Two upright steel cheeks of a rescue stair must stay parallel while a car rests on their top edges. A tie bolt passes through both, and this spacer sits on the bolt between them.
- The cheeks are 90 mm apart, inside face to inside face, before painting. Paint adds about 0.08 mm to each face, and the bends scatter a little.
- The bolt is 9.5 mm in diameter, in 10 mm holes, and may be tightened to 35 kN.
- The spacer must drop in by hand after painting and be gripped once the nut is tight.
- There is free space to a radius of 20 mm round the bolt's axis.
- It gets wet and muddy.
- Two per chock, so 6,000 a year.

A plain piece of tube does this: the bolt squeezes it, and the cheeks can then neither close nor spread. I take stock alloy steel tube, 42CrMo4, 16 mm outside with a 3 mm wall. The 10 mm bore slides over the bolt and matches the cheeks' holes, so the whole ring bears on plate. Its section is 123 mm², so 35 kN of clamping gives about 290 MPa, which this steel carries easily.

The length is 89.2 mm. That is 0.8 mm under the bare gap: two coats of paint take 0.16 mm, and the rest covers the bends and lets the tube drop in. The nut springs the cheeks in by that small amount and comes up tight.

It is sawn against a stop, tumbled to take off the burrs, and zinc plated against the wet.

The model, in CadQuery:

```python
"""Sleeve."""

import cadquery as cq

RAMP_T = 5
RAMP_W = 100
TUBE_D, TUBE_WALL = 16, 3
TUBE_PLAY = 0.8  # for the coats and two bends; the nut draws the cheeks onto the tube
SLEEVE_L = RAMP_W - 2 * RAMP_T - TUBE_PLAY

result = (
    cq.Workplane("XY")
    .circle(TUBE_D / 2)
    .circle(TUBE_D / 2 - TUBE_WALL)
    .extrude(SLEEVE_L / 2, both=True)
)
```
